This shaft carries the drive of a crawler belt from a sealed gearbox out into the sea: 25 N m, 30 at the peak, at 33 rpm. Measure along it from the inner face of its first bearing, outward positive.

Two 6003 bearings (17 x 35 x 10) lie from 0 to 20, with a circlip beyond. A bought seal sleeve, 16 mm bore and 20 mm outside, lies from 23 to 43. The pulley's hub, 16 mm bore with a 5 mm key, lies from 43 to 130, and is drawn against the sleeve from the outer end. Belt pull is up to 1.2 kN at 78; a plain bearing round the hub, with 0.1 mm of radial play, helps at 124. The gearbox's 14 mm shaft comes in from the other side and ends at -6, with a 5 mm key from -40.5 to -8.5. Screw heads round it leave 28 mm free near -44. Forty a year are wanted.

The outer end is wet, so the shaft is 316, turned from cold-drawn bar and ground where the bearings and the hub sit.

Diameters fall outward: a 26 mm head, 17 mm in the bearings, 16 mm beyond. So the bearings pass over the long end free, and the seals run on the sleeve, clear of the keyway. The head fits inside the gearbox's screw heads with 1 mm to spare.

The head has a 14 mm socket 40 mm deep for the gearbox's shaft. Its keyway is slotted, and the tool runs out in a groove 3 mm wide near the floor. At 30 N m the gearbox's key takes 4.3 kN on 32 x 2 mm, 67 MPa.

If the outer bearing wore away, 1.2 kN would act 57 mm beyond the circlip's groove. That is 68 N m on 16.2 mm, or about 164 MPa, below 316's yield of 205. But this bending reverses at every turn, 2,000 times an hour, and the sharp groove at least doubles it, to some 330 MPa, more than the 240 or so that 316 bears without end. So the shaft wouldn't bend at once, but it would crack in time: the plain bearing must be renewed before its radial play reaches 0.2 mm.

The outer keyway is 50 mm long, and an M8 thread in the end takes the screw that draws the hub against the sleeve.

The part in CadQuery (millimetres):

```python
"""Output shaft. Its head takes the gearbox's shaft and key. The bearings pass over its long end free, and the seals run on a sleeve that clears the keyway.
z runs outward, and the inner face of the first bearing, from which the brief measures, is at z = -18."""

import math
import cadquery as cq

LEAD = 0.5                      # lead-in chamfer
SLIP = 0.05                     # play of a spigot or shaft in its bore
TIGHT = 0.01
PITCH = {3: 0.5, 4: 0.7, 5: 0.8, 6: 1, 8: 1.25}
GEARBOX_SHAFT = 14
INNER_BEARING_Z = -18
DRIVE_BEARING = (17, 35, 10)
SHAFT_D, SHAFT_HEAD_D, SHAFT_HEAD_Z, SLEEVE_Z, SHAFT_END_Z, SOCKET_DEPTH, SHAFT_THREAD = 16, 26, -62, 5, 111, 40, 24
KEY_W = 5
KEY_L = 50
KEY_Z = 60
KEY_DEPTH = 3


def groove(r, z, depth, width):
    """The corners of a ring groove in a face of radius r, in rising z; a negative depth goes outward."""
    return [(r, z - width / 2), (r - depth, z - width / 2), (r - depth, z + width / 2), (r, z + width / 2)]


def point_of(d):
    """The height of a 118 degree drill point."""
    return d / 2 / math.tan(math.radians(59))


def axial_thread(m, z, way, length):
    """The corners of a blind thread on the axis, from the face at z inward to the axis."""
    pitch = PITCH[m]
    d = round((m - pitch) * 20) / 20
    depth = length + 2.5 * pitch
    return [(m / 2, z), (m / 2, z + way * length), (d / 2, z + way * length), (d / 2, z + way * depth), (0, z + way * (depth + point_of(d)))]


DOG_WAY_TO = GEARBOX_SHAFT / 2 - KEY_DEPTH + KEY_W + 0.3
CLIP_Z = INNER_BEARING_Z + 2 * DRIVE_BEARING[2]
SOCKET_FLOOR_Z, DOG_RELIEF = SHAFT_HEAD_Z + SOCKET_DEPTH, 4      # the slotting tool runs out in a groove above the socket's floor


def make_output_shaft_blank():
    r, journal, socket, relief = (SHAFT_D - SLIP) / 2, (DRIVE_BEARING[0] + TIGHT) / 2, GEARBOX_SHAFT / 2, DOG_WAY_TO + 0.7
    head = SHAFT_HEAD_D / 2
    corners = [
        (0, SOCKET_FLOOR_Z),
        (socket, SOCKET_FLOOR_Z),
        (socket, SOCKET_FLOOR_Z - 1),
        (relief, SOCKET_FLOOR_Z - 1),
        (relief, SOCKET_FLOOR_Z - DOG_RELIEF),
        (socket, SOCKET_FLOOR_Z - DOG_RELIEF),
        (socket, SHAFT_HEAD_Z + LEAD),
        (socket + LEAD, SHAFT_HEAD_Z),
        (head - LEAD, SHAFT_HEAD_Z),
        (head, SHAFT_HEAD_Z + LEAD),
        (head, INNER_BEARING_Z - 2),
        (head - 2, INNER_BEARING_Z),
        (journal, INNER_BEARING_Z),
        *groove(journal, CLIP_Z + 0.55, 0.405, 1.1),
        (journal, SLEEVE_Z),
        (r, SLEEVE_Z),
        (r, SHAFT_END_Z - 1),
        (r - 1, SHAFT_END_Z),
        *axial_thread(8, SHAFT_END_Z, -1, SHAFT_THREAD),
    ]
    return cq.Workplane("XZ").polyline(corners).close().revolve(360, (0, 0, 0), (0, 1, 0))


keyway = (
    cq.Workplane("YZ")
    .workplane(offset=SHAFT_D / 2 - KEY_DEPTH)
    .center(0, KEY_Z)
    .slot2D(KEY_L, KEY_W, 90)
    .extrude(KEY_DEPTH + 1)
)
dog_way = (
    cq.Workplane("XY", origin=(0, 0, SHAFT_HEAD_Z))
    .box(DOG_WAY_TO, KEY_W, SOCKET_DEPTH - DOG_RELIEF, centered=(False, True, False))
)

result = make_output_shaft_blank().cut(keyway).cut(dog_way)
```
